This is the lowest plate of a small camera quadcopter. It ties nose, arms and tail together. Datum: craft centre, x left, y to the rear, in mm.

- M3 screws pass at (±12.25, −85), (±17, 87.5), (±13.5, ±29.5) and (±25, ±22.5).
- Button heads 5.7 across and 1.65 high sit against the arms above, at (±15.25, ±15.25), and must stay reachable from below.
- Two upright camera plates, 2 thick, stand at x ±10.8. Their tabs are 4 long and 2 deep, at y −76 and −63.
- Four soft pegs, 4 × 2 and 2 deep, enter at (±12, 40.5) and (±12, 70.5), long side along x.
- Arms leave at the four corners of the waist and push up with 13 N each.
- Used outdoors, with crashes. Solder joints lie nearby.
- 1,500 a year, at low weight.

One flat plate can carry every one of these interfaces, so I rout it from 2.5 mm phenolic laminate. It needs no tooling and doesn't conduct near the solder joints.

The outline is 181 mm long. It widens at the waist to reach the arm screws at x ±25 and is narrow elsewhere to save weight. Screw holes are 3.2 mm. The four stack heads get 6.2 mm holes: the heads bear on the arms, and at 1.65 mm high they stay inside the plate's thickness.

The camera plates' tabs drop into slots 6.2 × 2.1 mm. At 5.5 mm long, the slots would be straight for only 3.4 mm, so a 4 mm tab would run 0.3 mm into each round end, where its corners would clear by less than 0.01 mm and jam at the least error in cutting. At 6.2 mm they are straight for 4.1 mm, and the tabs have 0.1 mm of side play. That keeps the plates' feet in line, and the deck above, which takes their upper tabs, holds them upright. I ask the deck's designer for slots 6.2 mm long too, as the upper tabs are the same size. The 2 mm tabs don't reach through the plate. The soft pegs get slots 6.2 × 2.2 mm. Three eight-sided windows on the centre line and three slots near the nose take out more weight. Outline corners are rounded by 2 mm or more, so a crash finds no sharp notch.

CAD program (CadQuery, mm):

```python
"""Bottom plate."""

import cadquery as cq

QUARTERS = [(-1, -1), (1, -1), (1, 1), (-1, 1)]
SIDES = (-1, 1)
BOTTOM_T = 2.5
PLATE_T = 2
NOSE_POST, TAIL_POST, BRACE_POST, ARM_NUT = (12.25, -85), (17, 87.5), (13.5, 29.5), (25, 22.5)
STACK = 30.5 / 2  # flight stack pattern, 30.5 square
M3_HOLE = 3.2
HEAD_HOLE = 6.2
CORNER_R, SLOT_W, VENT_PITCH, VENT_LONG, VENT_SHORT = 2, 2.2, 5.3, 22, 14
WAIST = [(17, 8, 6), (28, 18, 3), (30, 23, 3), (26, 27.3, 3)]
NOSE_EDGE = [(4, -85.5), (9.5, -89), (13.5, -89), (16, -86)]
TAIL_EDGE = [(21, 82), (21, 89.5), (18.5, 92)]
BOTTOM_NOSE, BOTTOM_TAIL = [(16, -60, 20), (19, -33, 4)], [(19, 33, 3), (19, 80)]
BOTTOM_WINDOW, BOTTOM_WINDOWS_Y = [(2.5, -8), (5.5, -4), (5.5, 4), (2.5, 8)], (-37, 0, 70)
BOTTOM_VENT_Y = -66
CAMERA_W = 19
WASHER_T = 0.3
CHEEK_X = CAMERA_W / 2 + WASHER_T + PLATE_T / 2
TAB_SLOT_L = 6.2  # straight for 4.1, so that the 4 mm tabs stay out of the round ends
TAB_SLOT_W = 2.1
BOTTOM_TABS = (-76, -63)
UNIT_Y = 55.5
CAP_FROM = 10
LEG_Y = 15
PEG_L = 4


def outline(corners, radius=0):
    """A polygon with rounded corners, as thick as the plate; a corner's third number is its own radius."""
    body = cq.Workplane("XY").polyline([c[:2] for c in corners]).close().extrude(BOTTOM_T)
    for x, y, *own in corners:
        if r := own[0] if own else radius:
            body = body.edges(cq.selectors.NearestToPointSelector((x, y, BOTTOM_T / 2))).fillet(r)
    return body


def across_x(half):
    """The corners of one half, and back along their mirror image in x."""
    return [*half, *[(-c[0], *c[1:]) for c in reversed(half) if c[0]]]


def across_y(half):
    return [*half, *[(c[0], -c[1], *c[2:]) for c in reversed(half) if c[1]]]


def pair(x, y):
    return [(side * x, y) for side in SIDES]


def four(x, y):
    return [(sx * x, sy * y) for sx, sy in QUARTERS]


def vents(y):
    """Three slots side by side."""
    return (
        cq.Workplane("XY")
        .pushPoints([(0, y)])
        .slot2D(VENT_LONG, SLOT_W, 90)
        .pushPoints(pair(VENT_PITCH, y))
        .slot2D(VENT_SHORT, SLOT_W, 90)
        .extrude(BOTTOM_T)
    )


def tab_slots(tabs):
    return (
        cq.Workplane("XY")
        .pushPoints([at for y in tabs for at in pair(CHEEK_X, y)])
        .slot2D(TAB_SLOT_L, TAB_SLOT_W, 90)
        .extrude(BOTTOM_T)
    )


waist = across_y(WAIST[::-1])[::-1]
plate = outline(across_x([*NOSE_EDGE, *BOTTOM_NOSE, *waist, *BOTTOM_TAIL, *TAIL_EDGE]), CORNER_R)
holes = (
    cq.Workplane("XY")
    .pushPoints([*pair(*NOSE_POST), *pair(*TAIL_POST), *four(*BRACE_POST), *four(*ARM_NUT)])
    .circle(M3_HOLE / 2)
    .pushPoints(four(STACK, STACK))
    .circle(HEAD_HOLE / 2)
    .pushPoints([at for side in SIDES for at in pair(CAP_FROM + PEG_L / 2, UNIT_Y + side * LEG_Y)])
    .slot2D(PEG_L + SLOT_W, SLOT_W)
    .extrude(BOTTOM_T)
)
plate = plate.cut(holes)
for at in BOTTOM_WINDOWS_Y:
    plate = plate.cut(outline(across_x([(x, at + y) for x, y in BOTTOM_WINDOW]), CORNER_R))
plate = plate.cut(vents(BOTTOM_VENT_Y)).cut(tab_slots(BOTTOM_TABS))

result = plate
```
